- Users watch a glowing gel through this cover, which blocks 470 nm light and keeps fingers from buffer at 200 V.
- Millimetres: x from the middle, y forward from the supply's wall, z from the bench.
- Tank and side decks: top z 54, x ±124.5, y 7 to 144. Deck free for support: x ±121.5, y 53 to 133.
- Fins on the decks: 3 x 20, centred at x ±116.5, y 59, top z 77.
- Tray ears reach z 62.5.
- Terminals: x ±101 to ±123.5, y 10 to 42, top z 69.5. Plug collars, 13 across, continue to y 2 at x ±116.5, z 62.
- A notch in the supply, x ±57.5, 8.5 deep, blows demisting air down from under an eave: x ±43, top z 63.5, its face 4 behind the wall.
- Beside the notch, the supply's plinth stands 6.5 forward of the wall, out to x ±124, top z 54.
- Interlock magnets, 3 x 5, upright: x ±128.9, y 3.6, centre z 32.5. Power stops at 4.5 lift or 7° tilt.
- Mist, dilute bleach.
- Quantity: 3,000 a year.

The lid is a window, a guard and half of a safety switch. It is moulded in amber polycarbonate from a polished tool, mostly 3 thick, and the amber holds back the blue.

- **Skirt:** it reaches z 32, 22 below the rim. Power stops at 4.5 of lift, with 17.5 of overlap left. At 7° the front has risen by about 162 x tan 7° = 20, so only 2 is left there.
- **Height:** ribs stand on the decks and hold the underside at z 64, 1.5 over the tray's ears. Only the rear corners rise to z 77, over the terminals, with arches over the plug collars.
- **Guiding:** slots of 3.8 x 20.3 take the fins. Slots and skirt flare at their undersides, so the lid finds its place.
- **Air:** a tongue roofs the supply's notch. The air sweeps the window and leaves through a front bay, about 6 deep.
- **Magnets:** pockets in the two rear feet hold them where the interlock needs them.

A tab 87 wide at the front lifts it.

The model, in build123d:

```python
"""Lid, in its place on the tank. Here y runs to the rear, against the brief's: what lies in front of the supply's wall has a negative y."""

import math
from functools import cache
from build123d import *

DRAFT = 1
FINE_DRAFT = 0.5
DEPTH = 79
EAVE_X = 43
REED_Z = 32.5
PIN_X, PIN_Z = 116.5, 62
GEL_Y = -75.5
RIM_Z = 54
SIDE_DECK_X = 124.5
FIN_T = 3
FIN_Y = (-69, -49)
LID_WALL, LID_X, LID_Y, LID_R = 3, 129.3, (-148.5, -2), 16.5
SKIRT_Z, LID_Z, BOX_Z, LEG_H = 32, 67, 77, 3  # heights
BOX_X, BOX_Y, BOX_SLOPE = (90, 131.5), (-51.5, -6), 34
BAY_X, BAY_Y, TAB_X, TAB_Y, TONGUE_X, TONGUE_Y = 56, -153.5, 43.5, -162.5, 55, 8.5
HOOD_D, HOOD_WALL, LEG_Y = 19.6, 2, -133
BAR_PAD, BAR_PAD_Y = (96, 6.5, 0.8), -139
DUCT_Z, DUCT_Y, LUG_X = 59, (-7, 6.5), 50.5
SLOT_PLAY, SLOT_LEAD, SKIRT_LEAD, SKIRT_LEAD_H = (0.4, 0.15), 27, 17, 4  # flared slots and skirt lead the lid on
MAGNET_D, MAGNET_H, FOOT_W, FOOT_Y = 3, 5, 5.2, -1
MAGNET_X, MAGNET_Y, MAGNET_Z = LID_X - LID_WALL + FOOT_W / 2, FOOT_Y - FOOT_W / 2, REED_Z - MAGNET_H / 2
SIDES = (-1, 1)
LID_UNDER = LID_Z - LID_WALL


def lean(height, draft=DRAFT):
    return abs(height) * math.tan(math.radians(draft))


def span(half, about=0):
    return about - half, about + half


def inset(pair, by):
    return pair[0] + by, pair[1] - by


def outline(xs, ys, r=0):
    """A rectangle with one corner radius, or with (front, rear) radii."""
    with BuildSketch() as sketch:
        with Locations((sum(xs) / 2, sum(ys) / 2)):
            Rectangle(abs(xs[1] - xs[0]), ys[1] - ys[0])
        for end, radius in zip((0, -1), r if isinstance(r, tuple) else (r, r)):
            if radius:
                fillet(sketch.vertices().group_by(Axis.Y)[end], radius)
    return sketch.sketch


def block(xs, ys, zs, r=0, draft=DRAFT, edge=0):
    """An outline at zs[0], extruded to zs[1]: it narrows by the draft (widens, if negative), and its far edge is rounded."""
    if draft < 0:
        out = lean(zs[1] - zs[0], -draft)
        return block(inset(xs, -out), inset(ys, -out), zs[::-1], r and r + out, -draft)
    with BuildPart() as prism:
        extrude(outline(xs, ys, r), amount=abs(zs[1] - zs[0]), taper=draft)
        if edge:
            fillet(prism.edges().group_by(Axis.Z)[-1], edge)
        if zs[1] < zs[0]:
            mirror(about=Plane.XY, mode=Mode.REPLACE)
    return Pos(0, 0, zs[0]) * prism.part


def post(d, zs, draft=FINE_DRAFT):
    """A round post, d across at zs[0], that narrows by the draft toward zs[1] (widens, if negative)."""
    far = d / 2 - lean(zs[1] - zs[0], draft)
    (z0, r0), (z1, r1) = sorted([(zs[0], d / 2), (zs[1], far)])
    return Pos(0, 0, z0) * Solid.make_cone(r0, r1, z1 - z0)


def both(shape):
    return [shape, shape.mirror(Plane.YZ)]


def corner_box(by=0):
    with BuildPart() as box:
        add(block(inset(BOX_X, by), inset(BOX_Y, by), (SKIRT_Z, BOX_Z - by), 4.5 - by))
        slope = Plane((0, BOX_Y[0], LID_Z), (1, 0, 0), (0, -1, lean(1, BOX_SLOPE)))
        split(bisect_by=slope.offset(-by), keep=Keep.BOTTOM)
        if not by:
            fillet(box.edges().group_by(Axis.Z)[-1], 1.5)
    return box.part


def hood(by=0):
    """The arch over a plug's collar."""
    return Solid.make_cylinder(HOOD_D / 2 - by, LID_WALL - BOX_Y[1] + 1, Plane((PIN_X, 0, PIN_Z), z_dir=(0, -1, 0)))


@cache
def lid_form():
    zs = (SKIRT_Z, LID_Z)
    with BuildPart() as form:
        add(block(span(LID_X), LID_Y, zs, (LID_R, 0), edge=2))
        add(block(span(BAY_X), (BAY_Y, GEL_Y), zs, 7, edge=2))
        add(block(span(TONGUE_X), (GEL_Y, TONGUE_Y), zs, 3, edge=2))
        add(block(span(TAB_X), (TAB_Y, GEL_Y), (SKIRT_Z, SKIRT_Z + LID_WALL), 4, edge=1))
        add(block(span(BAR_PAD[0] / 2), span(BAR_PAD[1] / 2, BAR_PAD_Y), (LID_Z, LID_Z + BAR_PAD[2]), 3, 20))
        add(both(block(span(FOOT_W / 2, MAGNET_X), (BOX_Y[1], FOOT_Y), (SKIRT_Z, MAGNET_Z + MAGNET_H + 2))))
        add(both(corner_box()))
        add(both(hood() & block(span(LID_X), LID_Y, (SKIRT_Z, BOX_Z))))
    return form.part


zs, sole = (SKIRT_Z, LID_UNDER), SKIRT_Z - LEG_H
flare = lean(LEG_H + SKIRT_LEAD_H, SKIRT_LEAD)
slot = span(FIN_T / 2 + SLOT_PLAY[0], PIN_X), inset(FIN_Y, -SLOT_PLAY[1])
with BuildPart() as lid:
    add(lid_form())
    add(both(block(span(LID_WALL / 2 - 0.1, LID_X - LID_WALL / 2), span(2, LEG_Y + 4), (SKIRT_Z, sole))))  # legs
    add(both(block(span(FOOT_W / 2, MAGNET_X), span(FOOT_W / 2, MAGNET_Y), (SKIRT_Z, sole))))  # feet
    add(block(span(LID_X - LID_WALL), (LID_Y[0] + LID_WALL, DEPTH), zs, LID_R - LID_WALL), mode=Mode.SUBTRACT)
    add(block(span(LID_X - LID_WALL + flare), (LID_Y[0] + LID_WALL - flare, BOX_Y[0] + 10), (sole, SKIRT_Z + SKIRT_LEAD_H + 1),
              (LID_R - LID_WALL + flare, 0), SKIRT_LEAD), mode=Mode.SUBTRACT)
    add(block(span(BAY_X - LID_WALL), (BAY_Y + LID_WALL, GEL_Y), zs, 7 - LID_WALL), mode=Mode.SUBTRACT)  # air leaves here
    add(both(corner_box(LID_WALL)), mode=Mode.SUBTRACT)
    add(both(hood(HOOD_WALL)), mode=Mode.SUBTRACT)
    add(both(block(*slot, (LID_Z - 0.5, BOX_Z), 1)), mode=Mode.SUBTRACT)
    add(both(block(*slot, (LID_Z - 0.5, LID_UNDER), 1, -SLOT_LEAD)), mode=Mode.SUBTRACT)
    add(both(block(span(0.9, SIDE_DECK_X - 3), (LEG_Y, BOX_Y[0] - 1), (LID_UNDER, RIM_Z))))  # ribs that stand on the side decks
    for xs, ys in ((span(0.9, EAVE_X + 2.5), DUCT_Y), ((EAVE_X + 2.5, TONGUE_X - 1), span(0.9, DUCT_Y[0] + 1)),  # sides of the air duct
                   (span(2, LUG_X), span(1.2, DUCT_Y[1]))):  # lugs
        add(both(block(xs, ys, (LID_UNDER, DUCT_Z))))
    with Locations(*[(s * MAGNET_X, MAGNET_Y) for s in SIDES]):
        add(post(MAGNET_D + 0.07, (MAGNET_Z + MAGNET_H, sole), -FINE_DRAFT), mode=Mode.SUBTRACT)

result = lid.part
```
